This is the floor of a camera quadcopter's centre body. Datum: its centre, x sideways, y fore and aft; u runs out along each of four arms at 45°, v across it.
- Arm tabs, 8 x 1.5 mm and 1.5 high, enter from above at u 44 and 59, v ±11.25.
- Pillars, 5 mm across with M3 screws, stand at u 61.5, v 0 and u 64.5, v ±16.2.
- Two leg sockets take M3 bolts at x ±43.2 and ±61.2, y ±15.5.
- Rail brackets take 2.2 mm screws at x ±23 and ±37, y ±66.5.
- A wiring board uses M3 on a 42 mm square; other electronics use 45 mm.
- Battery leads, 4.5 mm across, must be tied and turn down at the nose.
- Hard landing: 29 N up at x = ±110, with the weight hanging at x = ±30.
- Light, cheap, fit for wet grass; 2,000 a year.

The landing decides the thickness. It bends the plate across its centreline with 29 × 80 = 2,320 N·mm. After the openings, 57 mm of width is left there. In 2 mm sheet that gives 38 mm³ and 61 MPa, against roughly 100 MPa for phenolic laminate. In 1.5 mm it would be about 108 MPa. Phenolic is light and far cheaper than carbon sheet.

The plate is drilled and routed in one set-up, so all its patterns stay true to each other, and 2,000 a year needs no die. It measures 138 x 145 mm and is the same front and rear.

The tab slots are 1.6 mm wide with round ends, and leave a tab 0.1 mm of play lengthwise. Short diagonal slots take both the 42 and the 45 mm squares. The V notch lets the battery leads turn down, and the small diamonds beside it take their ties. Two larger diamonds open the middle.

CAD program (FreeCAD, mm):

```python
"""Lower plate. Its rear half mirrors the front"""

from math import cos, hypot, radians, sin
import FreeCAD as App
import Part
from FreeCAD import Vector

ARM_ANGLES = (45, 135, 225, 315)
HEIGHT = 221
BAY = 40
SHEET = 1.5
THICK_SHEET = 2
BAY_TOP = HEIGHT - SHEET
BAY_FLOOR = BAY_TOP - BAY
BELLY = BAY_FLOOR - THICK_SHEET
M3_HOLE = 3.2
TAB_SLOT_W = 1.6
TAB_PLAY = 0.1
ARM_INSIDE = 21
SIDE_AT = (ARM_INSIDE + SHEET) / 2
ROOT_TABS, ROOT_TAB = (44, 59), 8
POST_AT, POST_SIDE, RING_POST_AT = 64.5, 16.2, 61.5
CORNER_AT = 69  # the edge that crosses each arm
NOSE_AT, NOSE_HALF, NOSE_NOTCH_AT, NOSE_R = 72.5, 40, 58, 3
WING_AT, WING_R = 69, 25
BIG_DIAMOND, BIG_DIAMOND_AT = 22, 33
SMALL_DIAMOND, SMALL_DIAMOND_AT = 10, (11, 55)
DIAMOND_R = 1.5
BOARD_PATTERN = 42  # leaves an edge round the holes
STACK_PATTERN = 45  # the lower plate's slots also take the 45 mm square M3 pattern of flight electronics
RAIL_SPAN = 60
HANGER_SCREWS = 14
HANGER_HOLE = 2.4
BODY_HANGER_AT = 66.5
SKID_SPAN, SPLAY = 221, 20
SLEEVE_D = 18
SKID_Z = SLEEVE_D / 2
LEG_REACH = (BELLY - SKID_Z) / cos(radians(SPLAY))  # from the skid's axis to the lower plate
SOCKET_AT = SKID_SPAN / 2 - LEG_REACH * sin(radians(SPLAY))
FLANGE_SHIFT = 3
FLANGE_BOLTS = (18, 31)
SIDES = (-1, 1)


def quartered(x, y):
    """A point and its mirror images about both axes."""
    return [(i * x, j * y) for i in SIDES for j in SIDES]


def on_arms(points):
    """Points given along and across an arm, as places on all four arms."""
    places = []
    for angle in ARM_ANGLES:
        turn = App.Rotation(Vector(0, 0, 1), angle)
        places += [App.Placement(turn.multVec(Vector(u, v, 0)), turn) for u, v in points]
    return places


def corners(solid, test):
    """The upright edges of a plate that pass a test of their distances from both axes."""
    return [e for e in solid.Edges
            if e.BoundBox.ZLength > THICK_SHEET / 2 and test(abs(e.CenterOfMass.x), abs(e.CenterOfMass.y))]


def tab_slot_length(tab):
    """Overall length of a round-ended slot that takes a square tab."""
    return tab + TAB_PLAY + TAB_SLOT_W - (TAB_SLOT_W**2 - SHEET**2) ** 0.5


def slot(length, width):
    """Cutter for a round-ended slot along x, given its overall length."""
    r = width / 2
    a = length / 2 - r
    wire = Part.Wire([
        Part.LineSegment(Vector(-a, -r, 0), Vector(a, -r, 0)).toShape(),
        Part.Arc(Vector(a, -r, 0), Vector(a + r, 0, 0), Vector(a, r, 0)).toShape(),
        Part.LineSegment(Vector(a, r, 0), Vector(-a, r, 0)).toShape(),
        Part.Arc(Vector(-a, r, 0), Vector(-a - r, 0, 0), Vector(-a, -r, 0)).toShape(),
    ])
    return Part.Face(wire).extrude(Vector(0, 0, THICK_SHEET))


def diamond(size, x, y):
    """Cutter for a rounded square that stands on its corner."""
    box = Part.makeBox(size, size, THICK_SHEET, Vector(-size / 2, -size / 2, 0))
    box = box.makeFillet(DIAMOND_R, corners(box, lambda x, y: True))
    return box.rotated(Vector(0, 0, 0), Vector(0, 0, 1), 45).translated(Vector(x, y, 0))


POSTS = on_arms([(POST_AT, side * POST_SIDE) for side in SIDES])
RING_POSTS = on_arms([(RING_POST_AT, 0)])
ROOT_SLOTS = on_arms([(u, side * SIDE_AT) for u in ROOT_TABS for side in SIDES])
FLANGE_HOLES = [(FLANGE_SHIFT + x, y) for x, y in quartered(FLANGE_BOLTS[0] / 2, FLANGE_BOLTS[1] / 2)]
SOCKET_BOLTS = [(side * (SOCKET_AT + x), y) for side in SIDES for x, y in FLANGE_HOLES]


def hanger_holes(spacing):
    """Screw holes of four hangers, two on each rail."""
    return [(x + side * HANGER_SCREWS / 2, y) for x, y in quartered(RAIL_SPAN / 2, spacing / 2) for side in SIDES]


diagonal = CORNER_AT / cos(radians(45))
right = [(WING_AT, diagonal - WING_AT), (NOSE_HALF, diagonal - NOSE_HALF), (NOSE_HALF, NOSE_AT),
         (NOSE_AT - NOSE_NOTCH_AT, NOSE_AT)]
front = right + [(0, NOSE_NOTCH_AT)] + [(-x, y) for x, y in reversed(right)]
outline = [Vector(x, y, 0) for x, y in front + [(-x, -y) for x, y in front]]
plate = Part.Face(Part.makePolygon(outline + outline[:1])).extrude(Vector(0, 0, THICK_SHEET))
plate = plate.makeFillet(WING_R, corners(plate, lambda x, y: x > WING_AT - 1 and y > 1))
plate = plate.makeFillet(NOSE_R, corners(plate, lambda x, y: 1 < x < NOSE_HALF + 1))
plate = plate.makeFillet(DIAMOND_R, corners(plate, lambda x, y: x < 1))

cutters = [diamond(BIG_DIAMOND, 0, side * BIG_DIAMOND_AT) for side in SIDES]
cutters += [diamond(SMALL_DIAMOND, x, y) for x, y in quartered(*SMALL_DIAMOND_AT)]

root_slot = slot(tab_slot_length(ROOT_TAB), TAB_SLOT_W)
cutters += [root_slot.transformed(place.toMatrix()) for place in ROOT_SLOTS]

near, far = (hypot(side, side) / 2 for side in (BOARD_PATTERN, STACK_PATTERN))
stack_slot = slot(far - near + M3_HOLE, M3_HOLE)
cutters += [stack_slot.transformed(place.toMatrix()) for place in on_arms([((near + far) / 2, 0)])]

m3_points = [place.Base for place in POSTS + RING_POSTS] + [Vector(x, y, 0) for x, y in SOCKET_BOLTS]
cutters += [Part.makeCylinder(M3_HOLE / 2, THICK_SHEET, point) for point in m3_points]
cutters += [Part.makeCylinder(HANGER_HOLE / 2, THICK_SHEET, Vector(x, y, 0))
            for x, y in hanger_holes(2 * BODY_HANGER_AT)]

result = plate.cut(cutters)
Part.show(result)
```
